Tyre for a robot car of about 1.2 kg that steers by skidding its wheels round on lino and wood.

- Outside diameter 66 mm, which sets the car's height.
- Rim: a seat 48.6 mm across and 22 wide between two flanges, each 51 mm across and 1.3 wide. The rim is one piece, so the tyre goes on over a flange, by hand and without glue.
- The edge of the chassis is 15.5 mm inboard of the wheel's middle.
- Each tyre carries up to 3.6 N, with 2.9 N sideways in a turn, and passes on 64 N mm.
- It should grip well, soften small bumps and add little weight.
- There is no air valve.
- Quantity: 80,000 a year.

Grip and stretch both point to natural rubber. The tyre is hollow and carries its few newtons on its own walls, so it is lighter and softer than a solid ring. The crown is 1.9 mm thick under the tread.

The beads are 47.6 mm across, 1 mm under the seat, so they grip it. They are 2 mm wide and lie against the inside of the flanges, while a lip covers each flange's edge. Fitting stretches a bead by 51 / 47.6, or 7%.

At 26 mm wide the tyre stays 2.5 mm off the chassis. The tread has six rows of 26 blocks, 0.6 mm high.

It is cured round a one-piece core. To come off, a bead has to pass the 61 mm hollow, a stretch of 28%, which this rubber allows. That avoids a collapsing core.

CAD program (FreeCAD, mm):

```python
"""Tyre. Stretched over the rim's flanges; its beads catch behind them and grip the barrel."""

import FreeCAD as App
import Part
from FreeCAD import Vector

TYRE_R = 33
RIM_R = 25.5
RIM_SEAT_R = 24.3
RIM_HALF = 12.3
RIM_FLANGE = 1.3
TYRE_HALF, TREAD_DEPTH, TREAD_BLOCKS, BEAD_GRIP = 13, 0.6, 26, 0.5
TREAD_ROWS = [(0.6, 3.2, 9.2, 0), (4.6, 8.4, 8.6, 0.15), (10, 12.5, 9.6, 0)]  # from z, to z, degrees of a block, stagger
TREAD_SEAM = (0.3, 0.4)  # the fine rib round the crown: high, wide

ORIGIN, AXIS = Vector(0, 0, 0), Vector(0, 0, 1)


def symmetric_arc(middle_r, end_r, end_z):
    """Arc across the middle plane, from -end_z up to end_z."""
    return Part.Arc(Vector(end_r, 0, -end_z), Vector(middle_r, 0, 0), Vector(end_r, 0, end_z)).toShape()


def tangent_arc(before, end):
    """Arc that carries on smoothly from the end of the edge before."""
    start = before.valueAt(before.LastParameter)
    tangent = before.tangentAt(before.LastParameter)
    chord = end - start
    direction = Vector(chord).normalize()
    middle = start + (tangent + direction) * (chord.Length / (2 * (1 + tangent.dot(direction))))
    return Part.Arc(start, middle, end).toShape()


def tyre_section(crown_r, hollow):
    """The tyre's section, out to crown_r; without hollow, only the layer that the tread blocks are cut from."""
    bead_r, bead_z, lip_r = RIM_SEAT_R - BEAD_GRIP, RIM_HALF - RIM_FLANGE, RIM_R + 0.05
    base = TYRE_R - TREAD_DEPTH
    widest = Vector(28 + 1.2 * (crown_r - base), 0, TYRE_HALF)
    crown = symmetric_arc(crown_r, crown_r - 1.5, 9.4 + crown_r - base)
    middle = [crown]
    side = [tangent_arc(crown, widest)]
    if hollow:
        lip = Vector(lip_r, 0, RIM_HALF - 0.1)
        bead_end = Vector(27.2, 0, bead_z - 0.3)
        side.append(Part.Arc(widest, Vector(26.7, 0, TYRE_HALF - 0.15), lip).toShape())
        side += Part.makePolygon([
            lip,
            Vector(lip_r, 0, bead_z),
            Vector(bead_r, 0, bead_z),
            Vector(bead_r, 0, bead_z - 2),
            Vector(lip_r, 0, bead_z - 2),
            bead_end,
        ]).Edges
        inner = symmetric_arc(base - 1.9, base - 3.2, 8.6)
        middle.append(inner)
        side.append(tangent_arc(inner, bead_end))
    else:
        side += Part.makePolygon([
            widest,
            Vector(widest.x, 0, TYRE_HALF - 1.5),
            Vector(base - 2.2, 0, 9),
            Vector(base - 1, 0, 0),
        ]).Edges
    edges = middle + side + [edge.mirror(ORIGIN, AXIS) for edge in side]
    return Part.Face(Part.Wire(Part.sortEdges(edges)[0]))


base_r = TYRE_R - TREAD_DEPTH
tyre = tyre_section(base_r, True).revolve(ORIGIN, AXIS, 360)

seam_high, seam_wide = TREAD_SEAM
seam_base = Vector(0, 0, -seam_wide / 2)
seam = Part.makeCylinder(base_r + seam_high, seam_wide, seam_base).cut(
    Part.makeCylinder(base_r - seam_high, seam_wide, seam_base)
)

layer = tyre_section(TYRE_R, False)
blocks = []
for low, high, span, stagger in TREAD_ROWS:
    for side in (-1, 1):
        bottom = low if side > 0 else -high
        row = layer.common(Part.makeBox(2 * TYRE_R, 2, high - low, Vector(0, -1, bottom)))
        block = row.Faces[0].revolve(ORIGIN, AXIS, span)
        for i in range(TREAD_BLOCKS):
            angle = (i + stagger + 0.12 + side * 0.08) * 360 / TREAD_BLOCKS
            blocks.append(block.rotated(ORIGIN, AXIS, angle))

result = tyre.fuse([seam] + blocks).removeSplitter()
Part.show(result)
```
